Heights are measured down from the part's top edge.

- Job: upper half of a diffusion pump's vacuum body, between inlet flange and lower shell.
- Top: enters a flange socket 153.6 mm wide and 7 mm deep; bore 150 mm.
- Bottom, at 107 mm: butt-welded to a shell 203 mm inside, 206 mm outside.
- A cold cap 75 mm wide hangs on the axis, its rim at 50.5 mm. Gas needs at least 190 cm² around the rim.
- A copper bar 15 mm high is brazed inside the widest part, centred at 96 mm, and needs upright wall.
- Soft 6 mm water tube is wound and brazed round the outside. Over the tube, stay within 229 mm.
- Load: vacuum inside, 1 bar outside. Hot silicone oil vapour inside.
- 300 a year.

The gas passage sets the shape. A straight 150 mm wall would leave only 132 cm² round the cold cap, so the wall leans out at 24° below a short neck. At the cap's rim it is 177 mm wide inside and leaves 202 cm². The narrowest ring is higher up: at 17 mm the cap is already 48 mm wide and leaves about 160 cm². The 150 mm bore has only 177 cm² even when empty, so this wall cannot mend that.

The part is spun from 1.5 mm stainless 304, which withstands hot oil and welds to both neighbours. Hoop stress at the widest place is only 0.1 × 103 / 1.5 = 7 MPa; with the pressure outside, buckling decides. Taken as a plain tube 206 mm wide and 380 mm long, from the flange to the boiler's floor, with E = 190 000 MPa, the body buckles at 2.6 × 190 000 × (1.5 / 206)^2.5 / (380 / 206 − 0.45 × √(1.5 / 206)) = 1.2 MPa. That is 12 times the load, so more thickness would only add mass.

Both corners are rounded to 40 mm on the inside line. The sheet flows round them in spinning, and the soft tube can lie on them without kinking. The lower rounding ends at about 88 mm. From there to the seam the wall is upright, just enough for the 15 mm bar. The neck is straight for its first 11 mm, which covers the 7 mm socket. Over the water tube the part measures 218 mm.

CAD program (OpenSCAD, mm):

```openscad
// Upper casing, built upside down: z = 0 is its top edge, and z grows toward the lower shell.
// HEIGHT, CASING_TOP, NECK_Z, BULGE_TOP and SEAM_Z are heights in the whole pump, counted upward.

$fn = 180;

HEIGHT = 458;
FLANGE_T = 13;
BORE = 150;
SOCKET_DEEP = 7;
WALL = 1.5;
BULGE_R = 101.5;
KNUCKLE = 40;
R_IN = BORE / 2;
CASING_TOP = HEIGHT - FLANGE_T + SOCKET_DEEP;
NECK_Z = 432;
BULGE_TOP = 373;
SEAM_Z = 345;

SLOPE = atan2(BULGE_R - R_IN, NECK_Z - BULGE_TOP);  // cone wall from the axis
TANGENT = KNUCKLE * tan(SLOPE / 2);                 // corner to start of its arc
ARC_STEPS = 12;

function arc(centre, r, from, to) = [
    for (i = [0 : ARC_STEPS])
        let (a = from + (to - from) * i / ARC_STEPS)
            centre + r * [cos(a), sin(a)]
];

// Casing profile with round corners, moved outwards by d
function casing_line(d) = concat(
    [[R_IN + d, 0]],
    arc([R_IN + KNUCKLE, CASING_TOP - NECK_Z - TANGENT], KNUCKLE - d, 180, 180 - SLOPE),
    arc([BULGE_R - KNUCKLE, CASING_TOP - BULGE_TOP + TANGENT], KNUCKLE + d, -SLOPE, 0),
    [[BULGE_R + d, CASING_TOP - SEAM_Z]]
);

function reversed(points) = [for (i = [len(points) - 1 : -1 : 0]) points[i]];

// Sheet of even thickness on the right of a profile with round corners.
module sheet_section(thickness) {
    polygon(concat(casing_line(thickness), reversed(casing_line(0))));
}

rotate_extrude()
    sheet_section(WALL);
```
